Three LR44 cells, 11.6 mm across and 16.2 mm long as a stack, lie in a toy's battery bay, and one of these parts at each end connects them to a soldered lead. The bay is 19.6 mm long, 12.3 mm deep and 12 mm wide at its floor, a little wider above; at each end, side ribs leave a 0.55 mm slot for the part. The floor is 1.1 mm thick, with an opening 2.6 × 1.0 mm at the end wall, and the cells' centre lies 5.8 mm above it. Cells are pushed in toward the floor, may be as short as 5.0 mm each, and must keep contact through knocks. Solder heat must stay off the plastic; 200,000 are needed a year.

A flat spring fits the 1.7 mm left at each end of the stack, and at this volume a progressive die makes it in one pass. Hard 301 strip, 0.15 mm thick, is springy and resists corrosion. It must be nickel-plated, as bare stainless steel doesn't take solder with a rosin flux.

The plate is 12 mm wide and stands in the slot. A tongue, 3 mm wide and 8.2 mm long, is freed by a U-shaped cut and leans out by 10.7° as fitted. Formed to that angle it would only just touch the cells and not press on them, so the die bends it 11° further, to 21.7°. It is rooted near the bay's mouth, so cells going in ride up it and can't catch its tip.

Its stiffness is about 0.9 N/mm. A deflection of 1.5 mm gives some 1.4 N, and the shortest cells, 0.6 mm less at each end, still get 0.8 N.

A 2.4 mm tail passes through the floor and is bent over below it at a radius of 0.6 mm, four times the strip's thickness. The bend holds the contact in place, and the 3.8 mm leg beyond it takes the solder clear of the plastic.

The part in OpenSCAD (millimetres):

```openscad
/*
Cell contact. Its tail is pushed through the bay's floor and bent over, which holds it and puts the solder joint clear of the plastic.
Drawn with its tail bent over, as fitted, and its tongue free, leaning out by 21.7°; it leaves the die with its tail straight.
*/

$fn = 96;
eps = 0.01;

wall = 1.1;
cell_d = 11.6;  // IEC LR44; bay and contacts take this size
cell_h = 5.4;
cells = 3;
bay_half_length = 9.8;
bay_half_width = 6;
contact_t = 0.15;
contact_top = 6.4;
contact_tail = 6;
contact_tail_width = 2.4;
tail_radius = 0.6;
tongue_root = -4.4;
tongue_length = 8.2;
tongue_width = 3;
tongue_slot = 0.8;
tongue_radius = 1;
tongue_preload = 11;  // degrees further than it sits: 1.5 mm and 1.4 N, or 0.8 N on cells of 5.0

contact_reach = bay_half_length - cells * cell_h / 2;
contact_width = 2 * bay_half_width;
tongue_angle = asin((contact_reach - contact_t - 0.03) / tongue_length) + tongue_preload;
tongue_bend = tongue_angle * PI / 180 * (tongue_radius + 0.43 * contact_t);
contact_foot = cell_d / 2;
contact_end = contact_foot + contact_tail;
tail_bend_x = contact_foot + wall;
tail_leg = contact_end - tail_bend_x - PI / 2 * (tail_radius + contact_t / 2);

// An outline from its half at +y.
function both(half) = concat(
    half,
    [for (i = [len(half) - 1:-1:0]) [half[i][0], -half[i][1], half[i][2]]]
);

// The points that round corner b, [x, y, radius], on the way from a to c.
function rounded(a, b, c) =
    let (
        into = atan2(b[1] - a[1], b[0] - a[0]),
        out = atan2(c[1] - b[1], c[0] - b[0]),
        turn = out - into,
        bend = turn > 180 ? turn - 360 : turn < -180 ? turn + 360 : turn,
        r = b[2] * sign(bend),
        leg = b[2] * tan(abs(bend) / 2),
        centre = [b[0] - leg * cos(into) - r * sin(into),
                  b[1] - leg * sin(into) + r * cos(into)],
        steps = $fn / 4
    )
    b[2] == 0 ? [[b[0], b[1]]] :
    [for (i = [0:steps])
        let (heading = into + bend * i / steps)
        centre + r * [sin(heading), -cos(heading)]];

// A face through corners [x, y, radius].
module outline(points) {
    n = len(points);
    polygon([for (i = [0:n - 1])
        each rounded(points[(i + n - 1) % n], points[i], points[(i + 1) % n])]);
}

// The U-shaped slot that frees the contact's tongue.
module tongue_gap() {
    x0 = tongue_root - 0.5;
    x1 = tongue_root + tongue_bend + tongue_length;
    w = tongue_width / 2;
    g = tongue_slot;
    outline(both([[x1, w, 0.6], [x0, w, 0.3], [x0, w + g, 0.3], [x1 + g, w + g, 0.6]]));
}

// The flat of the contact, up to the bends of its tongue and tail.
module plate() {
    w = tongue_width / 2 + 0.1;
    linear_extrude(contact_t)
        difference() {
            outline(both([
                [tail_bend_x, contact_tail_width / 2, 0],
                [contact_foot, contact_tail_width / 2, 0.3],
                [contact_foot, contact_width / 2, 0.5],
                [-contact_top, contact_width / 2, 0.5]
            ]));
            tongue_gap();
            translate([tongue_root, -w])
                square([tongue_length + tongue_bend + 0.3, 2 * w]);
        }
}

// A strip that leaves x = 0 along +x, bends up by angle around the inner radius r,
// and runs on straight for length, to a tip with rounded corners.
module bent_strip(angle, r, length, width, tip_radius) {
    t = contact_t;
    steps = $fn / 4;
    run = (length + 1) * [cos(angle), sin(angle)];
    below = [for (i = [0:steps]) let (a = angle * i / steps)
        (r + t) * [sin(a), 1 - cos(a)]];
    above = [for (i = [steps:-1:0]) let (a = angle * i / steps)
        [r * sin(a), t + r * (1 - cos(a))]];

    intersection() {
        // side view
        rotate([90, 0, 0])
            linear_extrude(width + 2, center = true)
                polygon(concat(
                    [[-eps, 0]], below, [below[steps] + run],
                    [above[0] + run], above, [[-eps, t]]
                ));
        // width and tip, square to the straight run
        translate([0, 0, r + t])
            rotate([0, -angle, 0])
                translate([0, 0, -r - t])
                    linear_extrude(2 * (r + t + 1), center = true)
                        outline(both([
                            [-r - t - 1, width / 2, 0],
                            [length, width / 2, tip_radius]
                        ]));
    }
}

// The cells' axis is z. They come in along +x, and ride up the tongue.
union() {
    plate();

    // tongue
    translate([tongue_root, 0, 0])
        bent_strip(tongue_angle, tongue_radius, tongue_length, tongue_width, 0.6);

    // tail, bent down
    translate([tail_bend_x, 0, contact_t])
        mirror([0, 0, 1])
            bent_strip(90, tail_radius, tail_leg, contact_tail_width, 0.5);
}
```
